Locker doors on an outdoor robot turn on hidden pins, one in each gap between two doors. This part carries the pin at the right-hand end of a gap. Origin: the pin's axis at the gap's seam; x toward the hinge side, y into the cabinet, z up.

- Pin: 8 mm, upright, fixed in the part; it serves the door above and the one below.
- The upper door starts at z 2.5, and the lower one ends at z -5.
- A 2 mm face frame stands at y 14.5, with M4 nuts at x -18, -36 and -100, z 10. The upper door's back is at y -9 + 18 = 9, and its seal presses on the frame from z 18 up.
- A door stay turns under the part, on a pin at x -100 that is fixed in it by a 4 mm shank. If the open door is pushed, it pulls with 1,030 N, 900 N of it straight outward, at z -2.7.
- The hinge must not slip. 180 a year.

The gap leaves room only for a thin plate, and everything else has to go behind the upper door. So the part is an angle: a 3 mm plate in the gap with the pin's 8.1 mm hole, and a foot folded up against the frame. The foot ends at z 17, just under the seal.

The stay sets the thickness. Its 900 N acts 12.7 mm below the screws, which makes 11.4 N m. If 40 mm of the foot works there, the countersunk hole leaves about 33 mm of it, and 3 mm sheet sees about 230 MPa. That is over the yield of 304 stainless, 205 MPa; 2 mm would see over 500. So the foot begins to yield beside the screw, though it gives way fully only at about 15 N m. There is no margin against a lasting bend, so this load needs a test; if the foot stays bent, it needs sheet with a higher yield. The third screw stands right at the stay's pin for the same reason.

The screws are countersunk. Their cones centre the foot on the nuts, so it can't slip, and their heads lie flush behind the door. Stainless steel needs no coating that the moving parts would rub off.

CAD program (FreeCAD, mm):

```python
"""Right hinge lug. Lies in the seam between two doors, with their pin at its origin. Countersunk screws centre its foot on the face frame's nuts, so that it can't slip"""

import math

import FreeCAD as App
import Part
from FreeCAD import Vector

HALF_W = 465
DOOR_DEEP = 18
PIN_D = 8
HINGE_Y = HALF_W - DOOR_DEEP / 2
STAY_PIVOT = 100
STAY_PIN_SHANK = 4
GASKET_SET = 5.5
FACE_Y = HALF_W - DOOR_DEEP - GASKET_SET  # front of the face frame
LUG_T, LUG_L, LUG_FOOT, LUG_SCREWS, LUG_SCREW_Z = 3, 115, 17, (18, 36, STAY_PIVOT), 10  # from the hinge and the seam
LUG_NOSE, LUG_HEEL, SUNK_HEAD = 8, 10, 8  # round the pin, across and along the door; the head of a countersunk M4
CLEAR = {3: 3.4, 4: 4.5, 5: 5.5, 6: 6.6, 8: 9, 10: 11, 12: 12.4, 20: 20.4}
X, Y, Z = Vector(1, 0, 0), Vector(0, 1, 0), Vector(0, 0, 1)


def folded(nose, back, foot, t, x):
    """The section of a sheet whose middle runs from nose to back, then up to foot; its bend has one thickness as inside radius."""
    h = t / 2
    cy, cz = back - h - t, h + t  # centre of the bend

    def bend(r, angle):
        a = math.radians(angle)
        return Vector(x, cy + r * math.cos(a), cz + r * math.sin(a))

    a, b = Vector(x, nose, -h), Vector(x, cy, -h)
    c, d = Vector(x, back + h, cz), Vector(x, back + h, foot)
    e, f = Vector(x, back - h, foot), Vector(x, back - h, cz)
    g, i = Vector(x, cy, h), Vector(x, nose, h)
    edges = [
        Part.LineSegment(a, b).toShape(),
        Part.Arc(b, bend(2 * t, -45), c).toShape(),
        Part.LineSegment(c, d).toShape(),
        Part.LineSegment(d, e).toShape(),
        Part.LineSegment(e, f).toShape(),
        Part.Arc(f, bend(t, -45), g).toShape(),
        Part.LineSegment(g, i).toShape(),
        Part.LineSegment(i, a).toShape(),
    ]
    return Part.Face(Part.Wire(edges))


def pierce(shape, d, at, length=16):
    """A hole along z, reaching equally far to both sides."""
    return shape.cut(Part.makeCylinder(d / 2, length, at - Z * (length / 2), Z))


back = HINGE_Y - FACE_Y - LUG_T / 2
lug = folded(-LUG_NOSE, back, LUG_FOOT, LUG_T, -LUG_L).extrude(X * (LUG_L - LUG_HEEL))

nose = Part.makeBox(2 * LUG_HEEL, 2 * LUG_NOSE, LUG_T, Vector(-LUG_HEEL, -LUG_NOSE, -LUG_T / 2))
corners = [e for e in nose.Edges if e.BoundBox.ZLength > LUG_T / 2 and e.CenterOfMass.x > 0]
nose = nose.makeFillet(4, corners)
lug = lug.fuse(nose).removeSplitter()

lug = pierce(lug, PIN_D + 0.1, Vector(0, 0, 0))
lug = pierce(lug, STAY_PIN_SHANK + 0.1, Vector(-STAY_PIVOT, 0, 0), 2 * LUG_T)
for x in LUG_SCREWS:
    at = Vector(-x, back - LUG_T / 2, LUG_SCREW_Z)
    lug = lug.cut(Part.makeCylinder(CLEAR[4] / 2, LUG_T, at, Y))
    lug = lug.cut(Part.makeCone(SUNK_HEAD / 2, 0, SUNK_HEAD / 2, at, Y))

result = lug.removeSplitter()
Part.show(result)
```
